Please design the carrier for two pedal switches in the footwell. It is fixed for good to a steel flange that runs down the brake bracket's left edge. In the flange's plane, with x to the right and y up from the pedal's pivot, the flange covers x = -69 to -59 and is straight down to y = -113. It is flat only from x = -62 on, because its left edge is a bend of 7 mm outside radius.

The switch centres are at (-22.5, -113) and (-50, -81). Both switches have a 15.8 mm neck with two lugs, 5 mm wide and 21 mm across. These go in upright, turn 30° and lock behind a panel of exactly 2 mm. A sprung 3 mm pawl then clicks into a hole, 16 mm above the first centre and 16 mm below the second. The only loads are the hand that twists them in and the light plunger springs. We need 100,000 a year.

The switches lock on a 2 mm panel, so the part is a flat 2 mm blank of DC01, pierced in the same tool. Loads are light and nothing asks for a stronger steel.

Its left edge laps the whole width of the flange over about 50 mm of its straight length, where it is welded before painting. From there it steps down and to the right, like two joined tabs, so that it carries both centres and the pawl holes between them, but leaves out the corners at upper right and lower left.

Each switch hole is a 16 mm square with rounded corners and two notches, 6 mm wide, above and below. The notches pass the lugs, and the square's sides guide the neck. The upper hole's edge is at x = -58, just 1 mm clear of the flange. The pawl holes are 3.2 mm, at (-22.5, -97) and (-50, -97). There is one more 3.2 mm hole in the lower tab.

The part in OpenSCAD (millimetres):

```openscad
// Switch plate.

$fn = 96;

LEFT_X = -69;
SWITCH_T = 2;
SWITCH_HOLE = 16;
LAMP_PAWL = 16;
CRUISE_PAWL = -16;
PAWL_D = 3;
// on the switch plate, from the pivot
LAMP_AT = [-22.5, -113];
CRUISE_AT = [-50, -81];
TAB_HOLE = [-13, -129];
SMALL_HOLES = [TAB_HOLE, LAMP_AT + [0, LAMP_PAWL], CRUISE_AT + [0, CRUISE_PAWL]];
// x, y, corner radius
SWITCH_PLATE = [
    [LEFT_X, -122.5, 1],
    [-31, -122.5, 2],
    [-31, -138, 6],
    [-6, -138, 6],
    [-6, -89, 6],
    [-35, -89, 4],
    [-35, -63.5, 6],
    [LEFT_X, -63.5, 3]
];

function xy(c) = [c[0], c[1]];
function unit(v) = v / norm(v);

// Arc that rounds the right-angled corner c between its neighbours.
function corner_arc(before, c, after) =
    let (
        r = c[2],
        u = unit(xy(before) - xy(c)),
        v = unit(xy(after) - xy(c)),
        centre = xy(c) + r * (u + v),
        steps = $fn / 4
    )
    [for (i = [0:steps]) let (a = 90 * i / steps) centre - r * (v * cos(a) + u * sin(a))];

module rounded_polygon(corners) {
    n = len(corners);
    polygon([
        for (i = [0:n - 1])
            each corner_arc(corners[(i + n - 1) % n], corners[i], corners[(i + 1) % n])
    ]);
}

module rounded_rect(size, r) {
    offset(r = r)
        square([size[0] - 2 * r, size[1] - 2 * r], center = true);
}

// A square hole with two notches that let a switch's lugs through.
module twist_hole() {
    r = SWITCH_HOLE / 2;
    rounded_rect([2 * r, 2 * r], r - 3.1);
    rounded_rect([6, 2 * (r + 3)], 1);
}

linear_extrude(SWITCH_T)
    difference() {
        rounded_polygon(SWITCH_PLATE);

        for (place = [LAMP_AT, CRUISE_AT])
            translate(place)
                twist_hole();

        for (place = SMALL_HOLES)
            translate(place)
                circle(d = PAWL_D + 0.2);
    }
```
